This is the rotating body of a cart's drive wheel with a motor inside; 400 a year. Datum: middle of the tyre, z outward along the axle.
- Rubber tyre, Ø200 outside, bonded round it.
- Steel magnet ring, Ø136 outside, z -17 to 13, pressed in from the inner side.
- Bearing 6203 (40 x 12) at z 9 to 21, put in from the inner side, with a 1.2 mm preload spring outside it.
- Inner cover: meets the hub at z -25, pilot Ø136, six M4 screws on a 144 mm circle.
- Fixed windings, radius 42 to 57, reach z 17.5.
- Outer cap with a spigot Ø29.8, 2.2 deep; the hub must end by z 26.
- Static wheel load 440 N, with shocks; 18 Nm peak torque.
- Magnet ring and bearing must run true to each other.

The magnets run close to the stator, so the ring's seat and the bearing's seat must share one axis. I cast the hub in A356, mouth down, and turn both seats in one chucking. Turning this deep bowl from bar would waste most of the metal.

The rim is Ø152. That leaves 2 mm of metal on each side of the M4 holes, which lie between rim and ring seat. Two grooves, 5 mm wide and 2.5 deep, key the tyre.

The hollow between boss and rim stays as cast. Its walls lean 3 degrees for the sand, with 4 mm fillets. Its floor at z 19.5 clears the windings by 2 mm and leaves a 4.5 mm web to the outer face at z 24.

The bearing seat is 0.04 mm over size, so the spring can preload the bearing before its adhesive sets. A lip with a 30 mm bore backs the spring and centres the cap.

CAD program (CadQuery, mm):

```python
"""Hub."""

import math
import cadquery as cq

WHEEL_R = 100
HUB_R = 76
HUB_FACE = 24
HUB_BACK = -25
HUB_FLOOR = 19.5
KEY_Z = 7
KEY_W = 5
KEY_DEPTH = 2.5
CAP_SPIGOT_R = 15
RING_R = 68
MAGNET_R = 63.6
STACK = (-17, 13)
OUTER_BEARING, OUTER_BEARING_Z, WAVE_T, BOSS_R = (17, 40, 12, 24.4), 9, 1.2, 26  # 6203
COVER_SCREW_R = 72
COVER_SCREWS = 6
PITCH = {3: 0.5, 4: 0.7, 5: 0.8, 6: 1, 8: 1.25}
BOTH = (-1, 1)


def turned(points):
    """A solid of revolution about Z from (radius, z) corners."""
    return cq.Workplane("XZ").polyline(points).close().revolve(360, (0, 0, 0), (0, 1, 0))


def hub_outline():
    """The faces that are turned; the hollow between boss and rim stays as cast. The 6203 is bonded in its seat while the wave spring preloads it."""
    seat, bottom = OUTER_BEARING[1] / 2 + 0.02, OUTER_BEARING_Z + OUTER_BEARING[2] + WAVE_T
    return [(RING_R + 0.5, HUB_BACK), (HUB_R - 0.5, HUB_BACK), (HUB_R, HUB_BACK + 0.5), (HUB_R, HUB_FACE - 2), (HUB_R - 6, HUB_FACE), (CAP_SPIGOT_R, HUB_FACE), (CAP_SPIGOT_R, bottom), (seat, bottom),
            (seat, OUTER_BEARING_Z + 0.5), (seat + 0.5, OUTER_BEARING_Z), (BOSS_R + 2, OUTER_BEARING_Z), (BOSS_R + 2, STACK[1]), (RING_R, STACK[1]), (RING_R, HUB_BACK + 0.5)]


def hub_hollow(low=OUTER_BEARING_Z - 1):
    """Its walls lean 3 degrees, for the sand."""
    lean = (HUB_FLOOR - low) * math.tan(math.radians(3))
    section = [(BOSS_R - lean, low), (MAGNET_R + lean, low), (MAGNET_R, HUB_FLOOR), (BOSS_R, HUB_FLOOR)]
    return turned(section).faces(">Z").edges().fillet(4)


def ring(bore, outside, low, high):
    return cq.Workplane("XY", origin=(0, 0, low)).circle(outside / 2).circle(bore / 2).extrude(high - low)


def screw_holes(diameter, depth):
    return (
        cq.Workplane("XY", origin=(0, 0, HUB_BACK))
        .polarArray(COVER_SCREW_R, 0, 360, COVER_SCREWS)
        .circle(diameter / 2)
        .extrude(depth)
    )


hub = turned(hub_outline()).cut(hub_hollow())
for s in BOTH:  # grooves that key the tyre
    hub = hub.cut(ring(2 * (HUB_R - KEY_DEPTH), 2 * WHEEL_R, s * KEY_Z - KEY_W / 2, s * KEY_Z + KEY_W / 2))
hub = hub.cut(screw_holes(4, 11)).cut(screw_holes(4 - PITCH[4], 13))

result = hub
```
